A serving robot's laser scanner looks out through slots in its lower panels. Front and rear slots need a lining, so that people see clean walls at least 20 mm deep and not the tower's inside. The same piece backs up the panel's thin middle. Two per robot make 24 a year.

Measured from the middle of the panel's back, y up:
- Slot: 196 x 62 mm, corner radius 9, centred at (0, 88), through 8 mm of panel. Only 6 mm of full-thickness panel remains below it; farther down the back is hollowed to leave 4 mm, but for a lug of the full 8 mm at each of the four screws.
- Panel holes for M4x16 screws from outside: (±101, 24) and (±101, -102).
- The piece must pass a window 252 mm square, centred on the datum.
- At the front, the scanner's case begins 21 mm behind the panel.
- The scanner's view through the slot must not be narrowed.
- It carries no load but its own weight.

The lining is a straight-sided tube with the slot's own 196 x 62 mm opening. Its 3 mm walls rest on the 6 mm of solid panel below the slot. It reaches 16 mm inward. With the 8 mm panel that makes 24 mm of visible depth, and 5 mm stay free in front of the scanner.

Because the walls run straight back, the panel's outer edge still sets the angle of view, and the lining takes nothing from it.

A 4 mm frame hangs below the tube and reaches all four screws. Each has a 13 mm boss, 8 mm high, with an M4 insert, so the frame draws the panel's thin middle flat. The top ends at y = 122, inside the window's edge at 126. I print it in PETG, flat, with walls and bosses up.

The model, in build123d:

```python
"""Slot liner."""

from build123d import *

M3_INSERT = 4.0
M4_INSERT = 5.6
FIELD_HEIGHT = 8
RIM_SCREW = (101, 138.5)
SCAN_SLOT = (196, 62, 88)
SLOT_CORNER = 9
SLOT_DEEP, LINER_WALL = 24, 3
LOWER_FIELD_ROWS = (24, -102)
CARRIER_THICK = 4
BOSS_HEIGHT = 8


def field_screws(rows):
    return [(side * RIM_SCREW[0], row) for row in rows for side in (1, -1)]


CUT = Mode.SUBTRACT
MIDDLE = [(0, 0)]


def block(wide, high, corner, z0, z1, at=MIDDLE, mode=Mode.ADD, plane=Plane.XY):
    """Rectangles with round corners, extruded from z0 to z1."""
    with BuildSketch(plane.offset(z0)) as outline:
        with Locations(*at):
            RectangleRounded(wide, high, corner) if corner else Rectangle(wide, high)
    extrude(outline.sketch, z1 - z0, dir=plane.z_dir, mode=mode)


def bosses(diameter, z0, z1, at=MIDDLE, mode=Mode.ADD, plane=Plane.XY):
    with BuildSketch(plane.offset(z0)) as outline:
        with Locations(*at):
            Circle(diameter / 2)
    extrude(outline.sketch, z1 - z0, dir=plane.z_dir, mode=mode)


def holes(diameter, z0, z1, at=MIDDLE, plane=Plane.XY):
    bosses(diameter, z0, z1, at, CUT, plane)


rows = LOWER_FIELD_ROWS
unit_screws = ()
lined = True

top, bottom = rows
wide, high, rise = SCAN_SLOT
with BuildPart() as plate:
    block(2 * RIM_SCREW[0] + 20, top - bottom + 20, 10, 0, CARRIER_THICK, [(0, (top + bottom) / 2)])
    block(2 * RIM_SCREW[0] - 20, top - bottom - 16, 8, 0, CARRIER_THICK, [(0, (top + bottom) / 2)], CUT)
    if lined:
        block(20, rise - top, 0, 0, CARRIER_THICK, [(side * RIM_SCREW[0], (rise + top) / 2) for side in (1, -1)])
        block(wide + 2 * LINER_WALL, high + 2 * LINER_WALL, SLOT_CORNER + LINER_WALL, 0, SLOT_DEEP - FIELD_HEIGHT, [(0, rise)])
        block(wide, high, SLOT_CORNER, 0, SLOT_DEEP, [(0, rise)], CUT)
    if unit_screws:
        block(16, top - bottom, 0, 0, CARRIER_THICK, [(x, (top + bottom) / 2) for x in sorted({x for x, y in unit_screws})])
        bosses(10, 0, BOSS_HEIGHT, unit_screws)
        holes(M3_INSERT, 0, BOSS_HEIGHT, unit_screws)
    bosses(13, 0, BOSS_HEIGHT, field_screws(rows))
    holes(M4_INSERT, 0, BOSS_HEIGHT, field_screws(rows))

result = plate.part
```
